The working deck of an uncrewed catamaran: it ties the equipment to a tube frame and leaves room for customer's gear. One a boat, 50 a year.

Datum: the aft cross tube's centre line, amidships; x starboard, y forward.
- M5 frame bolts: x = ±82 and ±112 at y = 3 and y = 461; x = ±136 at y = 79, 102, 418 and 441.
- The cross tubes are 25 mm wide, the forward one centred at y = 464.
- Side tubes, also 25 mm wide, run under the bolts at x = ±136. On top of the plate these bolts hold the rails' feet, 25 mm wide, from y = 68 to 124 and from y = 396 to 452.
- Electronics box: four M4 screws from below, 148 x 86 mm apart, centred at y = 98.
- Battery housing: the same screws, 150 x 106 mm apart, centred at y = 265. It must shift 2 mm fore and aft while it is fitted.
- Cable guide: M3 screws from above at x = ±20, y = 17.
- One cable tie round the aft tube at x = -62.
- Customer's gear: 3.5 kg, ahead of y = 392, possibly at the very edge.
- Spray and brackish water; bare hands.

Everything here is flat and bolted, so a single laser-cut sheet is enough. I take 3 mm 5052 aluminium, which stands brackish water, and anodise it.

The plate is 312 mm wide and runs from the aft tube's rear edge to y = 561. That leaves 169 mm of free deck for the gear, 247 mm wide between the rails' feet, and 84.5 mm of overhang past the forward tube. With 34 N at the very edge the overhang sees 2.9 N·m, or 6 MPa averaged over its width.

Two windows of 120 x 100 mm lie under the box and the battery housing, between their screws, and save about 190 g. The box has round holes. The housing has slots with 2 mm of travel each way, so it can be drawn into place before it is screwed down. The guide's M3 threads are cut in the plate, which saves nuts. A small slot lets the tie through beside the aft tube. The mill breaks the edges of both faces by 0.3 mm, since hands will meet them; the model leaves this undrawn.

The model, in CadQuery:

```python
"""Deck plate. The aft tube's centre line, the brief's datum, lies at y = 264 here; z = 0 is the plate's underside."""

import cadquery as cq

CLEAR = {3: 3.4, 4: 4.5, 5: 5.5, 6: 6.6, 8: 9}  # clearance holes by screw size
SHEET = 3
SIDES = (1, -1)
BAR_Y = (264, 728)
BAR_W = 25
RAIL_X = 136
PLATE_HALF, PLATE_Y = 156, (BAR_Y[0] - BAR_W / 2, 825)
DECK_BOLT_X, DECK_BOLT_IN = (82, 112), 3
GUIDE_SCREW = (20, 281)
TIE_X = (-186, -62, 162)
TIE_W = 3.6
TIE_T = 1
RAIL_Y = (388, 660)
FOOT_HOLES = (22, 45)
BOX_Y = 362
POSTS = (148, 86)
POD_Y = 529
POD_FEET = (150, 106)
POD_PLAY = 4  # slots let the battery housing be drawn into place: 2 mm each way


def corners(width, length):
    return [(sx * width / 2, sy * length / 2) for sx, sy in ((-1, -1), (1, -1), (1, 1), (-1, 1))]


def cross_bar_holes():
    return [(s * x, DECK_BOLT_IN) for s in SIDES for x in DECK_BOLT_X]


def upright_bolts():
    """The y of the bolts in the feet of a rail's two uprights."""
    return [RAIL_Y[0] - d for d in FOOT_HOLES] + [RAIL_Y[1] + d for d in FOOT_HOLES]


def deck_bolts():
    """Through the aft tube, through the forward tube, and through the side tubes and the rails' feet."""
    return ([(x, BAR_Y[0] + y) for x, y in cross_bar_holes()], [(x, BAR_Y[1] - y) for x, y in cross_bar_holes()], [(s * RAIL_X, y) for s in SIDES for y in upright_bolts()])


def guide_screws():
    return [(s * GUIDE_SCREW[0], GUIDE_SCREW[1]) for s in SIDES]


def rounded_plates(places, width, length, radius):
    """Equal plates with rounded corners, as thick as the sheet."""
    return cq.Workplane("XY").pushPoints(places).rect(width, length).extrude(SHEET).edges("|Z").fillet(radius)


plate = (
    rounded_plates([(0, sum(PLATE_Y) / 2)], 2 * PLATE_HALF, PLATE_Y[1] - PLATE_Y[0], 6)
    .cut(rounded_plates([(0, BOX_Y)], 120, 100, 15))  # lightening under the box and the pod
    .cut(rounded_plates([(0, POD_Y)], 120, 100, 15))
    .pushPoints(sum(deck_bolts(), []))
    .circle(CLEAR[5] / 2)
    .cutThruAll()
    .pushPoints([(x, BOX_Y + y) for x, y in corners(*POSTS)])
    .circle(CLEAR[4] / 2)
    .cutThruAll()
    .pushPoints([(x, POD_Y + y) for x, y in corners(*POD_FEET)])
    .slot2D(POD_PLAY + CLEAR[4], CLEAR[4], 90)
    .cutThruAll()
    .pushPoints(guide_screws())
    .circle(3 / 2)
    .cutThruAll()
    .cut(rounded_plates([(TIE_X[1], BAR_Y[0] + BAR_W / 2 + TIE_T)], TIE_W + 4, 5, 1))  # for a cable tie
)

result = plate
```
